- Closes the front of a hand-aimed LED work light and holds its lens in.
- Datum: x 0, y 0 at the lamp's middle; z 0 at the shell's rim at both ends; light leaves toward +z.
- Shell: 81 x 48 mm with 5 mm corner cuts. Its rim steps up to z 4 between x ±23.5, with ramps out to x ±27. The raised rim's sides are drawn in to y ±20, and further to y ±14.5 between x ±10, with slants out to x ±15.5. Bosses with 1.7 mm holes, 6.4 mm deep, stand at (±35, ±17.5), tops at z 0.
- Lens: 69.4 x 35.4 mm, waisted to 24.4 mm, 1.5 mm thick, front face at z 8.5. It is sprung and pushes forward.
- LED cups, 8 mm wide, shine forward at (±17.5, ±7.5), (±28, ±7.5) and (±5.25, 0); leave them open.
- Stay below z 12, so that the folded lamp packs small.
- A hand may pull at one end with 50 N. Indoors; 50,000 yearly.

This is the face of the lamp and the clamp for its lens, so I mould it in PC-ABS and paint it silver. The straight draw runs along the light's direction.

The frame is 80.2 x 47.2 mm and 10.5 mm high, and its lower edge follows the shell's stepped rim. The lens sits in a recess under a 2 mm lip that covers about 1.4 mm of its edge. The opening flares 5° outward, so it trims less of the side light.

Four 2.2 x 8 screws go into the shell's bosses. Their heads sit in 5 mm counterbores, on seats 2.5 mm thick, which leaves 5.5 mm of screw in the boss. A 50 N pull at one end loads the two near screws with about 27 N each.

The thick corners beside the screws are cored from behind, so that they don't sink and show through the paint.

The part in CadQuery (millimetres):

```python
"""Front frame. Its z 17.5 is the brief's z 0; x and y are the same."""

import cadquery as cq

DRAFT = 0.5
HEAD_LONG = 40.5
HEAD_HALF = 24
CORNER = 5
SEAM_LOW = 17.5
SEAM_HIGH = 21.5
BAY_X, FLANK_X, FLANK_Y, WAIST_OUT, WAIST_IN, WAIST_Y = 27, 23.5, 20, 15.5, 10, 14.5
NOTCH_OUT, NOTCH_IN, NOTCH_X = 14, 10, 37
FRAME_INSET, FRAME_KNEE, FRAME_TOP, CROWN, LIP = 0.4, 24.5, 28, [(29.5, 18), (36, 11.5)], 1.6
SCREW_X, SCREW_Y, COUNTERBORE = 35, 17.5, 5
SCREW_SEAT = 20
CLEAR_2 = 2.4
LENS_Z, LENS_T = 24.5, 1.5


def level(z):
    return cq.Workplane("XY", origin=(0, 0, z))


def prism(z, outline, depth, taper, radius):
    """Extrudes an outline with rounded corners up from z; its walls lean in by taper."""
    sketch = cq.Sketch().polygon([*outline, outline[0]]).vertices().fillet(radius)
    return level(z).placeSketch(sketch).extrude(depth, taper=taper)


def fourfold(quarter):
    """A whole outline from its corners in the first quadrant, given clockwise."""
    half = quarter + [(x, -y) for x, y in reversed(quarter)]
    return half + [(-x, -y) for x, y in half]


def inset(outline, by):
    """A clockwise outline with every side moved inward, its corners kept sharp."""
    up = cq.Vector(0, 0, 1)
    points = [cq.Vector(x, y, 0) for x, y in outline]
    corners = []
    for a, b, c in zip(points[-1:] + points[:-1], points, points[1:] + points[:1]):
        m, n = (b - a).normalized().cross(up), (c - b).normalized().cross(up)
        corner = b + (m + n) * (by / (1 + m.dot(n)))
        corners.append((corner.x, corner.y))
    return corners


CORNERS = [(HEAD_LONG - CORNER, HEAD_HALF), (HEAD_LONG, HEAD_HALF - CORNER)]
WAIST = [(WAIST_IN, WAIST_Y), (WAIST_OUT, FLANK_Y)]
OCTAGON = fourfold(CORNERS)
WAISTED = fourfold([*WAIST, (FLANK_X, FLANK_Y), (FLANK_X + HEAD_HALF - FLANK_Y, HEAD_HALF), *CORNERS, (HEAD_LONG, NOTCH_OUT), (NOTCH_X, NOTCH_IN)])
LENS_SEAT = inset(fourfold([*WAIST, (NOTCH_X - 7, FLANK_Y), (NOTCH_X, FLANK_Y - 7)]), 2.1)
SCREWS = fourfold([(SCREW_X, SCREW_Y)])
SEAM_LINE = [(-50, SEAM_LOW), (-BAY_X, SEAM_LOW), (-FLANK_X, SEAM_HIGH), (FLANK_X, SEAM_HIGH), (BAY_X, SEAM_LOW), (50, SEAM_LOW)]


def frame_skin():
    sections = [
        cq.Wire.makePolygon([(x, y, z) for x, y in outline], close=True)
        for z, outline in ((SEAM_LOW, OCTAGON), (FRAME_KNEE, OCTAGON), (FRAME_TOP, fourfold(CROWN)))
    ]
    skin = (
        prism(SEAM_LOW, inset(WAISTED, FRAME_INSET), FRAME_TOP - SEAM_LOW, 2.5, radius=1)
        .intersect(cq.Workplane(obj=cq.Solid.makeLoft(sections, True)))
        .faces(">Z")
        .edges()
        .fillet(0.4)
    )
    counterbores = level(SCREW_SEAT).pushPoints(SCREWS).circle(COUNTERBORE / 2).extrude(FRAME_TOP - SCREW_SEAT, taper=-1)
    window = prism(LENS_Z + LENS_T, inset(LENS_SEAT, LIP), FRAME_TOP - LENS_Z - LENS_T, -5, radius=1)
    return skin.cut(counterbores).cut(window)


core = [(FLANK_X - 1, FLANK_Y - 4), (FLANK_X + 4.5, HEAD_HALF - 2.2), (SCREW_X - 3.7, HEAD_HALF - 2.2), (SCREW_X - 3.7, SCREW_Y - 3.5)]
below_seam = cq.Workplane("XZ").polyline(SEAM_LINE + [(50, 0), (-50, 0)]).close().extrude(30, both=True)
frame = frame_skin().cut(below_seam)
# Seat for the lens, and cored corners
frame = frame.cut(prism(SEAM_LOW, inset(LENS_SEAT, -0.1), LENS_Z + LENS_T - SEAM_LOW, DRAFT, radius=0.5))
for a, b in fourfold([(1, 1)]):
    frame = frame.cut(prism(SEAM_LOW, [(a * x, b * y) for x, y in core], FRAME_KNEE - 0.5 - SEAM_LOW, DRAFT, radius=0.5))
frame = frame.cut(level(SEAM_LOW).pushPoints(SCREWS).circle(CLEAR_2 / 2).extrude(SCREW_SEAT - SEAM_LOW))

result = frame
```
